Side cover for the pump side of a tiling robot, 200 a year, taken off for cleaning. In mm from the floor under the robot's centre: x outward, y rearward, z up.

- Two frame posts, outer faces at x 374 and 30 wide. Front post, y −190: M5 at z 370 and 570. Rear post, y 350: M5 at z 480 and 830, and M6 at z 370 for a hand-turned latch, whose plate needs two M5 at z 348 and 392; the post has 11 mm holes there, to take the backs of rivet nuts.
- It stands on a deck at z 330 that ends at x 380.
- Its ends must close to x 352, y −453 in front and x 358, y 442 behind.
- Above it lie a level cover, underside z 898, and a 3 mm sheet sloping at 35°, whose top face passes y −453, z 478.
- A recessed grip, 120 × 22, sits at y −330, z 398, with M3 screws, and nuts behind, 67 either side of its middle.

Site knocks and splashes.

The ends lie further in than the posts, so the sheet needs two shallow upright creases: 6° in front and 14° behind. I put them at y −215 and 372, just outside the posts' edges at −205 and 365. The middle then lies flat on both posts, and the creases stiffen a sheet nearly 0.9 m long.

2 mm DC01 is laser cut and folded on the brake, then powder coated. It weighs about 6 kg, which one person can carry: one hand pulls it out by the grip, and the other then takes the rear edge, as the weight lies 0.4 m behind the grip.

The upper edge follows the neighbours: 0.5 mm under the level cover and 1 mm under the sloping sheet, so the panel slides out sideways without touching them.

The four post screws pass 5.5 mm holes. At the latch there are three 7 mm holes: two take M5 rivet nuts for its plate, since 2 mm sheet is too thin to tap, and the middle one lets the M6 screw through. The grip's slot is cut in the same laser pass. The holes for its two M3 screws are 3.4 mm, as 3 mm leaves no clearance, and the powder closes them further.

The model, in CadQuery:

```python
"""Right panel."""

import cadquery as cq

CLEAR = {3: 3.4, 4: 4.5, 5: 5.5, 6: 6.6, 8: 9, 10: 11, 12: 13.5}
RIVET_NUT = {5: 7, 6: 9}  # the hole for each thread
DECK_Z = 330
DECK_Y = 445
FRONT_T = 8
FRONT_Y = -DECK_Y - FRONT_T
BODY_X = 376
BODY_TOP = 900
SKIN_T = 2
SIDE_LINE = [(352, FRONT_Y), (BODY_X, -215), (BODY_X, 372), (358, 442)]
SLOPE_ANGLE = 35
SLOPE_Z = 478
SLOPE_T = 3
FRAME_TOP = BODY_TOP - SKIN_T
POST_Y = (-190, 350)
PANEL_SCREWS_Z = ((370, 570), (480, 830))  # on the front and the rear post
HANDLE_AT = (-330, 398)
HANDLE_SLOT = (120, 22)
LATCH_Z = 370
LATCH_SCREWS_Z = (LATCH_Z - 22, LATCH_Z + 22)
SIDES = (1, -1)


def folded(line, t):
    """The outline of a bent sheet, its corners sharp: one face follows the line, and the metal lies on its left."""
    points = [cq.Vector(*p) for p in line]
    ways = [(b - a).normalized() for a, b in zip(points, points[1:])]
    lefts = [cq.Vector(-w.y, w.x) for w in ways]
    corners = [p + (a + b) * (t / (1 + a.dot(b))) for p, a, b in zip(points[1:], lefts, lefts[1:])]
    inner = [points[0] + lefts[0] * t, *corners, points[-1] + lefts[-1] * t]
    return points + inner[::-1]


def on_panel(y, z):
    """The plane of the side panel's outer face at that place, its x along the panel."""
    a, b = next((cq.Vector(*a), cq.Vector(*b)) for a, b in zip(SIDE_LINE, SIDE_LINE[1:]) if a[1] <= y <= b[1])
    way = (b - a).normalized()
    return cq.Plane(origin=(a.x + (y - a.y) * way.x / way.y, y, z), xDir=(way.x, way.y, 0), normal=(way.y, -way.x, 0))


panel = (
    cq.Workplane("XY", origin=(0, 0, DECK_Z))
    .polyline(folded(SIDE_LINE, SKIN_T))
    .close()
    .extrude(FRAME_TOP - DECK_Z - 0.5)
)
# the bends, inside and outside
panel = panel.edges("|Z").edges(">>X[-2]").fillet(SKIN_T)
panel = panel.edges("|Z").edges(">>X").fillet(2 * SKIN_T)

above_slope = (
    cq.Workplane("XY", origin=(0, FRONT_Y, SLOPE_Z))
    .transformed(rotate=(SLOPE_ANGLE, 0, 0))
    .workplane(offset=-SLOPE_T - 1)
    .rect(2000, 3000)
    .extrude(1000)
)
handle = (
    cq.Workplane(on_panel(*HANDLE_AT))
    .slot2D(*HANDLE_SLOT)
    .extrude(-SKIN_T)
)
handle_screws = (
    cq.Workplane(on_panel(*HANDLE_AT))
    .pushPoints([(side * (HANDLE_SLOT[0] / 2 + 7), 0) for side in SIDES])
    .circle(CLEAR[3] / 2)
    .extrude(-SKIN_T)
)
post_screws = (
    cq.Workplane("YZ", origin=(BODY_X, 0, 0))
    .pushPoints([(y, z) for y, screws in zip(POST_Y, PANEL_SCREWS_Z) for z in screws])
    .circle(CLEAR[5] / 2)
    .extrude(-SKIN_T)
)
latch_holes = (
    cq.Workplane("YZ", origin=(BODY_X, 0, 0))
    .pushPoints([(POST_Y[1], z) for z in (LATCH_Z, *LATCH_SCREWS_Z)])
    .circle(RIVET_NUT[5] / 2)
    .extrude(-SKIN_T)
)

result = panel.cut(above_slope).cut(handle).cut(handle_screws).cut(post_screws).cut(latch_holes)
```
